The back of a small stepper motor needs closing, and the rear shaft bearing needs a seat there. The motor's steel can has a flat back of 31.4 mm diameter with a toothed opening in it that reaches 11.4 mm from the axis. Two pegs stand on that back, 1.6 mm across and 0.2 high, opposite each other at 13.5 mm from the axis.

The bearing is a bronze bushing with a 6.03 mm spigot, on the axis. Its head lies outside, and it is swaged over inside, behind up to 1 mm of metal. It carries 1.2 N sideways. Three spring legs also press on the inner face at about 10.4 mm radius, with 2.1 N together at most.

Nothing mounts on the outside, but stay within the can's 35 mm. Half a million a year, for dry indoor use.

Nothing here needs more than a flat disc, so it is stamped from 0.8 mm galvanised steel, which welds to the can. At 32 mm across it covers the whole flat back and the opening, and stays inside the can's outline.

The centre hole is the bushing's seat, reamed to 6 mm so that the 6.03 mm spigot is tight. The two peg holes are 1.65 mm, which leaves 0.05 mm on a peg's diameter. They go right through, because no bracket lies on this face and piercing is simpler than coining a blind seat. All three holes are pierced at one station, so the bearing's position relative to the can doesn't depend on how the strip feeds.

The spring legs find unbroken metal at 10.4 mm radius: the nearest edge of a peg hole is at 12.7 mm.

The part in OpenSCAD (millimetres):

```openscad
// Rear plate.

$fn = 96;

SHEET = 0.8;                    // thickness of the plate
REAR_PLATE_D = 32;
SEAT_D = 6;                     // H7 seat of a bushing
PLATE_PEG_AT = 13.5;
PLATE_PIT_D = 1.65;
TERMINAL_ANGLE = -47;           // direction of the line through the peg holes, in degrees from +X

// The places of the two holes for the pegs on the can's back.
module plate_pegs(angle) {
    for (a = [0, 180])
        rotate(angle + a)
            translate([PLATE_PEG_AT, 0])
                children();
}

linear_extrude(SHEET)
    difference() {
        circle(d = REAR_PLATE_D);
        circle(d = SEAT_D);
        plate_pegs(TERMINAL_ANGLE)
            circle(d = PLATE_PIT_D);
    }
```
